Background: a robot's cables enter its cast pedestal through an opening at the back. Two split cable glands must be held there, so that a tug on a cable never reaches the connectors.

Requirements, from the opening's centre:

- The opening is 144 × 98 mm in a flat milled face.
- Four M6 threads in that face, on 164 × 112 mm, take the studs of pillars, which clamp this piece.
- Glands sit at 42 mm to each side. Each is 58 × 98 mm, has M4 screws on 32 × 83 mm and needs a clear way of 35 × 66 mm.
- An M5 earth screw enters the pedestal 82 mm to one side and 26 mm down, and its lug lies on this piece.
- A hood encloses everything within 196 × 142 mm. The sponge seal under its rim is stuck to the milled face, and leaves 190 × 136 mm there.
- One per robot, 300 a year.

A flat plate over the opening does the whole job, so it is laser-cut from S235, tapped in a jig and zinc-plated. The zinc also gives the earth lug a conducting seat.

It is 5 mm thick because the glands' eight M4 screws are tapped straight into it: 5 / 0.7 gives seven turns of thread, with no nuts to hold behind the opening.

At 186 × 132 mm it overlaps the opening by 21 mm at the sides and 17 mm above and below, and clears the hood by 5 mm and its seal by 2 mm all round. The pillar holes are 6.6 mm and the earth screw's is 5.5 mm, both plain, since those threads are in the pedestal.

Two windows of 35 × 66 mm pass the cables. Their 3 mm corner radii suit the laser, and 49 mm of plate stays between them.

The part in CadQuery (millimetres):

```python
"""Gland plate."""

import cadquery as cq


def grid(dx, dy):
    return [(sx * dx / 2, sy * dy / 2) for sx, sy in ((1, 1), (-1, 1), (-1, -1), (1, -1))]


CLEAR = {5: 5.5, 6: 6.6}

PLATE_T = 5  # steel plates that screws are tapped into
PANEL = (186, 132)
PILLARS = grid(164, 112)
SOCKETS = [(-42, 0), (42, 0)]
SOCKET_CUT = (35, 66)
GLAND_SCREWS = grid(32, 83)
LUG_AT = (-82, -26)

GLAND_HOLES = [(x + u, y + v) for x, y in SOCKETS for u, v in GLAND_SCREWS]

plate = (
    cq.Workplane("XY")
    .box(*PANEL, PLATE_T, centered=(True, True, False))
    .edges("|Z")
    .fillet(5)
)

window = (
    cq.Workplane("XY")
    .box(*SOCKET_CUT, PLATE_T, centered=(True, True, False))
    .edges("|Z")
    .fillet(3)
)
for x, y in SOCKETS:
    plate = plate.cut(window.translate((x, y, 0)))

result = (
    plate.faces(">Z")
    .workplane(origin=(0, 0, PLATE_T))
    .pushPoints(PILLARS)
    .hole(CLEAR[6])
    .pushPoints([LUG_AT])
    .hole(CLEAR[5])
    .pushPoints(GLAND_HOLES)
    .hole(4)
)
```
